A portable car charger has four cable ends, and at each one a tug must stop at the sheath before it reaches the terminals. One clamp should serve all four places.

- Cable: 13.5 mm across; its cores fill the inner 10.8 mm.
- Cradle under the cable: a half bore of 12.2 mm with two ribs, 3.2 mm to either side of the clamp's middle. Two bosses end level with the cable's axis.
- Screws: ST2.9 × 13 with 5.5 mm heads, one in each boss, 12.5 mm either side of the axis.
- Room: 13 mm along the cable. Screw heads included, everything stays within 18.5 mm of the axis.
- Load: 200 N along the cable.
- Mains wiring lies next to it, at up to 80 °C.
- Yearly need: 80,000.

At 200 N a smooth clamp would have to rely on friction alone, so this one also bites. Its arch closes the sheath from 13.5 to 12.2 mm, and three teeth stand 0.4 mm out of it. The outer two lie opposite the cradle's ribs and pinch the sheath against them. The tips stay 5.7 mm from the axis, outside the cores at 5.4 mm.

The feet come to rest on the bosses, so the bore is the same however hard the screws are turned. They are 3 mm thick, which leaves 10 mm of each screw in its boss. The arch is 3 mm thick too, and leaves 1.2 mm beside the screw heads.

Glass-filled nylon is stiff enough to hold the squeeze when warm, and the flame-retardant grade suits the mains wiring. For 80,000 a year I mould it. The teeth run round the arch, so they pull straight off the core without a slide.

CAD program (FreeCAD, mm):

```python
"""Cable saddle."""

import math

import FreeCAD as App
import Part
from FreeCAD import Vector

DRAFT = 1
GRIP_D = 12.2
BITE, BITE_PITCH = 0.4, 3.2  # a saddle's teeth
CLEAR_D = 3.4
SADDLE_W = 9
SADDLE_T = 3
SADDLE_SCREWS = [(-12.5, 0), (12.5, 0)]

# Arch with a foot on each side
r_in = GRIP_D / 2
r_out = r_in + SADDLE_T
x_foot = math.sqrt(r_out**2 - SADDLE_T**2)
y0 = -SADDLE_W
profile = Part.Wire([
    Part.LineSegment(Vector(r_in, y0, 0), Vector(20, y0, 0)).toShape(),
    Part.LineSegment(Vector(20, y0, 0), Vector(20, y0, SADDLE_T)).toShape(),
    Part.LineSegment(Vector(20, y0, SADDLE_T), Vector(x_foot, y0, SADDLE_T)).toShape(),
    Part.Arc(Vector(x_foot, y0, SADDLE_T), Vector(0, y0, r_out), Vector(-x_foot, y0, SADDLE_T)).toShape(),
    Part.LineSegment(Vector(-x_foot, y0, SADDLE_T), Vector(-20, y0, SADDLE_T)).toShape(),
    Part.LineSegment(Vector(-20, y0, SADDLE_T), Vector(-20, y0, 0)).toShape(),
    Part.LineSegment(Vector(-20, y0, 0), Vector(-r_in, y0, 0)).toShape(),
    Part.Arc(Vector(-r_in, y0, 0), Vector(0, y0, r_in), Vector(r_in, y0, 0)).toShape(),
])
part = Part.Face(profile).extrude(Vector(0, 2 * SADDLE_W, 0))

teeth = []
for k in (-1, 0, 1):  # three teeth bite into the sheath
    points = [(0.2, -0.8), (0.2, 0.8), (-BITE, 0.25), (-BITE, -0.25), (0.2, -0.8)]
    tooth = Part.makePolygon([Vector(r_in + x, k * BITE_PITCH + y, 0) for x, y in points])
    teeth.append(Part.Face(tooth).revolve(Vector(0, 0, 0), Vector(0, -1, 0), 180))
part = part.multiFuse(teeth).removeSplitter()

# Drafted slot shape that trims the outline
r_base = SADDLE_W / 2
r_top = r_base - GRIP_D * math.tan(math.radians(DRAFT))
x_end = SADDLE_SCREWS[1][0] + 7.5 / 2 - r_base
middle = Part.Face(Part.makePolygon([
    Vector(-x_end, -r_base, 0),
    Vector(-x_end, r_base, 0),
    Vector(-x_end, r_top, GRIP_D),
    Vector(-x_end, -r_top, GRIP_D),
    Vector(-x_end, -r_base, 0),
])).extrude(Vector(2 * x_end, 0, 0))
ends = []
for side in (-1, 1):
    end = Part.makeCone(r_base, r_top, GRIP_D, Vector(0, 0, 0), Vector(0, 0, 1), 180)
    end.rotate(Vector(0, 0, 0), Vector(0, 0, 1), -90 * side)
    end.translate(Vector(side * x_end, 0, 0))
    ends.append(end)
outline = middle.multiFuse(ends).removeSplitter()
part = part.common(outline)

for x, y in SADDLE_SCREWS:
    part = part.cut(Part.makeCylinder(CLEAR_D / 2, SADDLE_T, Vector(x, y, 0)))

result = part.removeSplitter()
Part.show(result)
```
